This arm carries a pad that presses a breathing bag, and must come off by hand in seconds. It lies on a flat seat on a rocker. With x from the rocker's pivot toward the pad, an 8 mm shoulder screw stands at x = 17, its 13 mm head 7.9 mm above the seat. A 5 mm pull-out pin drops in at x = 12, 13 mm to one side.

Behind a face at x = −10 are two pockets, 8.8 mm high and reaching to x = −27, with a 10 mm web between them; the rocker is 44 mm wide. The pad hangs from two M4 screws at x = 228 and 252. The bag pushes it up with 81 N, or 183 N if the drive jams. The arm must not rattle between breaths. 25 a year, used indoors.

The fixed screw head suggests a keyhole. A 13.6 mm eye drops over the head, and an 8.2 mm slot slides 14 mm under it. That same slide takes the tail from x = −23 to −9, just clear of the pockets, so one movement frees both.

I saw the arm from 40 × 8 mm bar of aluminium 6061-T6, 295 mm long, and mill its ends. Under the head the bar is faced to 7.5 mm, which sets 0.4 mm of play whatever the bar's own thickness. The tail is notched 10.4 mm wide to straddle the web, which keeps the arm straight.

The bag's push holds the tail down on the rocker. Between breaths two sprung ball plungers in the tail do it. The weakest section, beside the pin's 6 mm hole, sees about 60 MPa at 81 N and 136 MPa in a jam, well under this alloy's yield of about 240 MPa.

The part in CadQuery (millimetres):

```python
"""Arm. The bag's push lifts it against the screw's head and presses its tail onto the rocker; two plungers keep the tail there between breaths."""

import cadquery as cq

CLEAR = {3: 3.4, 4: 4.5, 5: 5.5}  # clearance holes
SINK = 2.24  # diameter of an ISO 10642 head, in thread diameters
LEAD_IN = 0.5
PRESS = 0.02  # a seat in aluminium is so much under the ground part that is pressed into it
DRUM_FACE = -10
ARM_T = 8
ARM_W, ARM_EDGE_R = 40, 1.5
ARM_SCREW_X, ARM_TAIL, ARM_SLIDE, KEYHOLE_D, KEYHOLE_W = 17, 23, 14, 13.6, 8.2
ARM_LAND_W = 15
ARM_LAND_T = 7.5
ARM_PIN_AT = (12, 13)
ARM_PIN_HOLE = 5.2
KEY_W, KEY_PLAY, NOTCH_R, NOTCH_FLARE = 10, 0.4, 3.5, 2  # the web between the pockets keys the arm's forked tail
PLUNGER = (6, 7)
PLUNGER_COLLAR = (6.5, 1)
PLUNGERS, PLUNGER_SEAT_D = [(-17, k * 12.5) for k in (-1, 1)], 6.7
REACH = 240
PAD_SCREW_X = 12


def countersunk(places, d):
    """Clearance holes with seats for ISO 10642 heads, at the current places."""
    return places.cskHole(CLEAR[d], SINK * d, 90)


def seat(places, d, depth=None):
    """Bores with a lead-in, at the current places."""
    return places.cskHole(d, d + 2 * LEAD_IN, 90, depth)


ARM_TIP = REACH + PAD_SCREW_X
KEYHOLE = (ARM_SCREW_X - ARM_SLIDE, 0)
KEYHOLE_MOUTH = ARM_T - ARM_LAND_T + LEAD_IN  # the eye's chamfer leads the screw's head onto the land
ARM_EYE_D = 6  # the pin bears only on its tail side; the keyhole's end stops the arm the other way
ARM_EYE_AT = (ARM_PIN_AT[0] + (ARM_EYE_D - ARM_PIN_HOLE) / 2, ARM_PIN_AT[1])

keyhole_slot = (
    cq.Workplane("XY")
    .center(ARM_SCREW_X - ARM_SLIDE / 2, 0)
    .slot2D(ARM_SLIDE + KEYHOLE_W, KEYHOLE_W)
    .extrude(ARM_T)
)
arm_land = (
    cq.Workplane("XY", origin=(0, 0, ARM_LAND_T))
    .center(ARM_SCREW_X - ARM_SLIDE / 2, 0)
    .slot2D(ARM_SLIDE + ARM_LAND_W, ARM_LAND_W)
    .extrude(ARM_T)
)
flank, end, run_out = (KEY_W + KEY_PLAY) / 2, DRUM_FACE + NOTCH_R, 2 * NOTCH_R
tail_notch = (
    cq.Workplane("XY")
    .polyline([
        (end, -flank),
        (end, flank),
        (NOTCH_FLARE - ARM_TAIL, flank),
        (-ARM_TAIL - run_out, flank + NOTCH_FLARE + run_out),
        (-ARM_TAIL - run_out, -flank - NOTCH_FLARE - run_out),
        (NOTCH_FLARE - ARM_TAIL, -flank),
    ])
    .close()
    .extrude(ARM_T)
    .edges("|Z").edges(">X").fillet(NOTCH_R)
)
outline = (
    cq.Workplane("XY")
    .moveTo(-ARM_TAIL, -ARM_W / 2)
    .lineTo(ARM_TIP, -ARM_W / 2)
    .threePointArc((ARM_TIP + ARM_W / 2, 0), (ARM_TIP, ARM_W / 2))
    .lineTo(-ARM_TAIL, ARM_W / 2)
    .close()
    .extrude(ARM_T)
)

arm = (
    cq.Workplane("YZ", origin=(-ARM_TAIL, 0, 0))
    .center(0, ARM_T / 2)
    .rect(ARM_W, ARM_T)
    .extrude(ARM_TAIL + ARM_TIP + ARM_W / 2)
    .edges("|X").fillet(ARM_EDGE_R)
    .intersect(outline)
    .cut(tail_notch)
    .cut(keyhole_slot)
    .cut(arm_land)
    .copyWorkplane(cq.Workplane("XY", origin=(0, 0, ARM_T)))
    .pushPoints([KEYHOLE])
    .cskHole(KEYHOLE_D, KEYHOLE_D + 2 * KEYHOLE_MOUTH, 90)
    .pushPoints(PLUNGERS)
    .cboreHole(PLUNGER[0] - PRESS, PLUNGER_SEAT_D, PLUNGER_COLLAR[1])
)
arm = seat(arm.pushPoints([ARM_EYE_AT]), ARM_EYE_D)
arm = countersunk(arm.pushPoints([(REACH - PAD_SCREW_X, 0), (REACH + PAD_SCREW_X, 0)]), 4)

result = arm
```
